- Silver trim plate for the left side of a toy robot's chest. It also catches the chest door when that is folded right back.
- Datum: x to the robot's left from its middle, y to the rear, z up from the floor.
- It lies on a flat face at y = −30, which runs from z = 280 to 317.9 and out to x = 56.
- Toward the middle, a raised chest block bounds it: x = 42.5 up to z = 294, x = 39 from 296 to 304.5, then a slope to x = 28.5 at z = 313.
- Two holes of 3.1 mm go through the 2 mm wall at (x, z) = (48, 311) and (50, 294).
- The open door's flat lens must land at x = 54, y = −32.3, anywhere between z = 279 and 306. It is swung by hand.
- Indoor toy, handled by children from three; it must not come off.
- 100,000 a year.

This is a show piece with one small duty, so I mould it in ABS and paint it silver. The plate is 1.6 mm thick. Its inner edge steps along the chest block, and its flanks lean by 8 degrees, which frees it from the mould and catches the light.

The door should land 2.3 mm in front of the wall. The plate gives 1.6 mm, and raised detail gives the other 0.7. One of the raised bars runs out to x = 54 at z = 297.5 to 299.8, and that is where the lens comes down. The other bars, studs and the wing share the same height, so the relief looks deliberate. The round eye stands 1 mm high, but it is centred at z = 310.5, above the lens.

Two pegs, 2.9 mm at their tips and 3 mm long, enter the holes. Two are enough to place the plate and stop it turning while the glue sets. The back stays flat and unpainted for the glue.

CAD program (build123d, mm):

```python
"""Chest panel left."""

import math
from build123d import *

def rect(u0, u1, v0, v1, r=0):
    return [(u0, v0, r), (u1, v0, r), (u1, v1, r), (u0, v1, r)]


DRAFT = 1  # degrees
PIN_DRAFT = 0.6  # on bosses, ribs and bores
PEG_D, PEG_L = 3, 3
CHEST_Y = 30  # the shoulder blocks' faces
CHEST_PANEL, PANEL_T, PANEL_PEGS = [(35, 317.5), (35, 310), (39.5, 305.5), (43, 295), (43, 283), (55.3, 290), (55.3, 317.5)], 1.6, [(48, 311), (50, 294)]
PANEL_EYE, PANEL_WING = (50.3, 310.5), [(47, 312.5), (42, 312, 2), (38.5, 307.5), (47, 308.5)]
RELIEF_X, RELIEF_H = 54, 0.7
LEFT_RELIEF = [((51, 303), 4), ((47.8, 289), 1.8)], [rect(48, RELIEF_X, 297.5, 299.8), rect(50.5, 52.5, 290.5, 298), *[rect(x, x + 1.1, 300, 304.5) for x in (42.4, 44.4, 46.4)]]


def spot(axis, u, v, h):
    """The point at h along an axis; u and v are the two other coordinates in their order."""
    return Vector(*{"X": (h, u, v), "Y": (u, h, v), "Z": (u, v, h)}[axis])


def corners(outline):
    """For each corner (u, v, radius): its place, its radius, and the ways back and on."""
    points = [Vector(p[0], p[1]) for p in outline]
    return [(p, o[2] if len(o) > 2 else 0, (a - p).normalized(), (b - p).normalized())
            for a, p, b, o in zip(points[-1:] + points, points, points[1:] + points[:1], outline)]


def inset(outline, by):
    sense = math.copysign(1, sum(a[0] * b[1] - b[0] * a[1] for a, b in zip(outline, outline[1:] + outline[:1])))
    out = []
    for p, r, back, on in corners(outline):
        turn = sense * on.cross(back).Z
        q = p + (back + on) * (by / turn)
        out.append((q.X, q.Y, max(r - math.copysign(1, turn) * by, 0.2) if r else 0))
    return out


def loop(axis, outline, h):
    ends, edges = [], []
    for p, r, back, on in corners(outline):
        half = math.radians(back.get_angle(on)) / 2
        arc = (p + back * (r / math.tan(half)), p + (back + on).normalized() * (r / math.sin(half) - r), p + on * (r / math.tan(half)))
        ends.append([spot(axis, q.X, q.Y, h) for q in (arc if r else (p,))])
    for this, following in zip(ends, ends[1:] + ends[:1]):
        if len(this) > 1:
            edges.append(Edge.make_three_point_arc(*this))
        if (this[-1] - following[0]).length > 1e-5:
            edges.append(Edge.make_line(this[-1], following[0]))
    return Wire(edges)


def prism(axis, outline, h0, h1, draft=DRAFT):
    """An outline at h0, extruded to h1 and narrowing by the draft."""
    if not draft:
        return Solid.extrude(Face(loop(axis, outline, h0)), spot(axis, 0, 0, h1 - h0))
    end = inset(outline, abs(h1 - h0) * math.tan(math.radians(draft)))
    if any(r for _, _, r in end):
        return Solid.make_loft([loop(axis, outline, h0), loop(axis, end, h1)], ruled=True)
    near, far = ([spot(axis, *p[:2], h) for p in o] for o, h in ((outline, h0), (end, h1)))
    flanks = [(near[k - 1], near[k], far[k], far[k - 1]) for k in range(len(near))]
    return Solid(Shell([Face(Wire.make_polygon(points)) for points in (near, far, *flanks)]))


def turned(axis, at, profile):
    """A closed profile of (radius, h, corner radius), revolved about the axis through at."""
    flat = Face(loop("Y", profile, 0))
    return Plane(spot(axis, *at, 0), x_dir=spot(axis, 0.6, 0.8, 0), z_dir=spot(axis, 0, 0, 1)) * Solid.revolve(flat, 360, Axis.Z)


def post(axis, at, root, tip, d, draft=PIN_DRAFT):
    """A round boss, or the core pin of a hole: d across at its tip, and wider toward its root."""
    return turned(axis, at, [(0, root), (d / 2 + abs(tip - root) * math.tan(math.radians(draft)), root), (d / 2, tip), (0, tip)])


def knob(axis, at, root, tip, d, edge):
    """A low round boss with a rounded edge."""
    return turned(axis, at, [(0, root), (d / 2, root), (d / 2 - abs(tip - root) * math.tan(math.radians(DRAFT)), tip, edge), (0, tip)])


def chest_panel(dots, bars):
    face = -CHEST_Y - PANEL_T
    with BuildPart() as panel:
        add(prism("Y", CHEST_PANEL, -CHEST_Y, face, 8))
        add([knob("Y", PANEL_EYE, face, face - 1, 8, 0.4), *[knob("Y", at, face, face - RELIEF_H, d, 0.4) for at, d in dots]])
        add([prism("Y", o, face, face - RELIEF_H, 10) for o in [PANEL_WING, *bars]])
        add(post("Y", PANEL_EYE, face - 1, face - 0.1, 3, 20), mode=Mode.SUBTRACT)
        add([post("Y", at, -CHEST_Y - 1, PEG_L - CHEST_Y, PEG_D - 0.1) for at in PANEL_PEGS])
    return panel.part


result = chest_panel(*LEFT_RELIEF)
```
